Requirements for the part that anchors the moving end of a cable bundle under a robot's turret:

- It lies against the turret's flat underside. Datum: turning axis, y to the rear (mm).
- Two M8 screws come down through the turret at x = ±69, y = 190, and stand out 8 mm below it. Nothing can be held from beneath once the turret is lowered.
- A P-clip for the 28 mm bundle hangs under the part. Its M6 screw is at x = 0, y = 170.5, and enters 7.6 mm.
- Design pull from the bundle: 200 N downwards.
- The space is dry, but air and some damp reach it.

One is fitted to each robot, 600 a year.

Three screws in one plane need only a flat plate, laser-cut from mild steel and zinc plated against damp. All three holes are tapped, so no nut has to be held from below.

The thickness is 8 mm. It uses the full length of the M8 screws that stands out, and the clip's screw ends just inside it, short of the turret.

A straight bar 22 mm wide joins the M8 holes, with round ends of 11 mm radius. The clip's screw lies 19.5 mm in front of that line, so a tab 24 mm wide reaches out to it.

As a beam over 138 mm, the bar sees 200 × 138 / 4 = 6,900 N mm. Its section modulus is 22 × 8² / 6 = 235 mm³, so bending stays under 30 MPa.

The part in CadQuery (millimetres):

```python
"""Loop bar. The origin lies midway between the M8 holes, 190 behind the turning axis; z = 0 is the lower face, and the top face lies against the turret."""

import cadquery as cq

TRUNK_LANE = 196
LOOP_BAR_Y = 190
LOOP_BAR_PITCH = 138
LOOP_BAR_W = 22
LOOP_BAR_T = 8
TRUNK_D = 28
INNER_CLIP = (TRUNK_D, 35, 20, 6)


def clip_reach(clip):
    """From a P-clip's screw to the middle of its ring."""
    return clip[1] / 2 + 8


BAR_CLIP = (0, TRUNK_LANE - clip_reach(INNER_CLIP) - LOOP_BAR_Y)

tab_length = 12 - BAR_CLIP[1]
tab = (
    cq.Workplane("XY")
    .center(0, -tab_length / 2)
    .rect(24, tab_length)
    .extrude(LOOP_BAR_T)
    .edges("|Z")
    .fillet(4)
)

bar = (
    cq.Workplane("XY")
    .slot2D(LOOP_BAR_PITCH + LOOP_BAR_W, LOOP_BAR_W)
    .extrude(LOOP_BAR_T)
    .union(tab)
)

# M8 and M6 tapped holes, at their full diameters
bar = (
    bar.faces(">Z")
    .workplane(origin=(0, 0, 0))
    .pushPoints([(s * LOOP_BAR_PITCH / 2, 0) for s in (-1, 1)])
    .hole(8)
)
bar = (
    bar.faces(">Z")
    .workplane(origin=(0, 0, 0))
    .pushPoints([BAR_CLIP])
    .hole(6)
)

result = bar
```
